A tether drum has one of these at each end, 200 a year, and one design must serve both, though only one end is driven and holds the tether's inner end. From the face toward the core, on the axis, it meets a 15 mm shaft with a 3 mm cross pin, 26 mm long, 6 mm in; an aluminium core tube of 84 mm bore and 90 mm outside, with a 3 mm radial pin also 6 mm in; and three M4 tie screws at radius 32 mm. The drum passes 0.95 N m, its 2 mm tether is wound up to 108 mm diameter, and a radius of 69 mm is free. On the outer face, two M3 screws at radii 42 and 52 mm hold the tether's clamp, and a 2 mm lead has to pass through at radius 26 mm.

Disc, hub, spigot, clamp pad and pin lug would be several machined pieces. Sintered in PA12 they are one, and a second copy closes the other end with its extra features idle.

The disc is 130 mm across, 11 mm beyond the full winding in radius, and 4 mm thick, thinning toward the rim. A spigot centres the core with 0.2 mm of radial play.

The hub is 26 mm across and 12 mm long, so the cross pin runs through its middle. At 0.95 N m each end of the pin presses with about 46 N on 16 mm², or 3 MPa. A lug inside the spigot takes the core's pin.

Just outside the core, an 18 x 3 mm slot along the circumference lets the tether slant out. The clamp's pad is raised 3 mm to give its threaded inserts depth. Three 18 mm windows at radius 26 mm pass the lead.

CAD program (OpenSCAD, mm):

```openscad
// Drum flange. z = 0 is its outer face; the face toward the core, from which the pins' places are measured, is at z = 4.

$fn = 192;
eps = 0.01;

M4_CLEAR = 4.5;
LEAD_IN = 0.5;
CORE_D = 90;
CORE_WALL = 3;
FLANGE_D = 130;
FLANGE_T = 4;
FLANGE_HUB = 12;
TIE_R = 32;
SHAFT_D = 15;
ANCHOR_R = 47;
ANCHOR_PAD = 3;
SADDLE = [8, 17, 3];
SADDLE_PITCH = 10;
FEED_SLOT = [18, 3];
FEED_ANGLE = 52;
WINDOW_R = 26;
CORE_PIN = [3, 8];  // keys the core to the driven flange
CORE_PIN_AT = 6;

spigot = CORE_D / 2 - CORE_WALL - 0.2;
shaft_r = SHAFT_D / 2 + 0.18;
hub_top = FLANGE_T + FLANGE_HUB;

// Places its children at radius r, at each of the angles.
module polar(r, angles) {
    for (a = angles) rotate(a) translate([r, 0, 0]) children();
}

// A hole through the flange's plate.
module bore(d) {
    translate([0, 0, -eps]) cylinder(d = d, h = FLANGE_T + 2 * eps);
}

// A hole along y, from y at height z.
module cross_bore(d, y, z, length) {
    translate([0, y, z]) rotate([-90, 0, 0]) cylinder(d = d, h = length);
}

module body() {
    rotate_extrude()
        polygon([
            [shaft_r, 0],
            [FLANGE_D / 2, 0],
            [FLANGE_D / 2, FLANGE_T - 2],
            [FLANGE_D / 2 - 5, FLANGE_T],
            [spigot, FLANGE_T],
            [spigot, FLANGE_T + 3],
            [spigot - 1, FLANGE_T + 4],
            [spigot - 3, FLANGE_T + 4],
            [spigot - 3, FLANGE_T],
            [13, FLANGE_T],
            [13, hub_top],
            [shaft_r + LEAD_IN, hub_top],
            [shaft_r, hub_top - LEAD_IN]
        ]);
}

module saddle_pad() {
    translate([-SADDLE[0] / 2 - 1, ANCHOR_R - SADDLE_PITCH, -ANCHOR_PAD])
        cube([SADDLE[0] + 2, 2 * SADDLE_PITCH, ANCHOR_PAD + eps]);
}

module feed_slot() {
    translate([0, 0, -eps])
        linear_extrude(FLANGE_T + 2 * eps)
            hull()
                for (s = [-1, 1])
                    translate([0, s * (FEED_SLOT[0] - FEED_SLOT[1]) / 2])
                        circle(d = FEED_SLOT[1]);
}

// lug for the core's pin
module lug() {
    intersection() {
        cylinder(r = spigot, h = hub_top + eps);
        translate([-5, -CORE_D / 2, FLANGE_T - eps])
            cube([10, CORE_PIN[1], CORE_PIN_AT + 4 + eps]);
    }
}

difference() {
    union() {
        body();
        saddle_pad();
        lug();
    }
    polar(TIE_R, [30, 150, 270]) bore(M4_CLEAR);
    polar(WINDOW_R, [90, 210, 330]) bore(18);

    // saddle bolts
    for (s = [-1, 1])
        translate([0, ANCHOR_R + s * SADDLE_PITCH / 2, -ANCHOR_PAD - eps])
            cylinder(d = 4, h = 5.8 + eps);

    // the tether's slanting way out
    polar(ANCHOR_R, [FEED_ANGLE]) feed_slot();

    cross_bore(3, -13 - eps, FLANGE_T + FLANGE_HUB / 2, 26 + 2 * eps);
    cross_bore(CORE_PIN[0], -CORE_D / 2, FLANGE_T + CORE_PIN_AT, CORE_PIN[1] + 1);
}
```
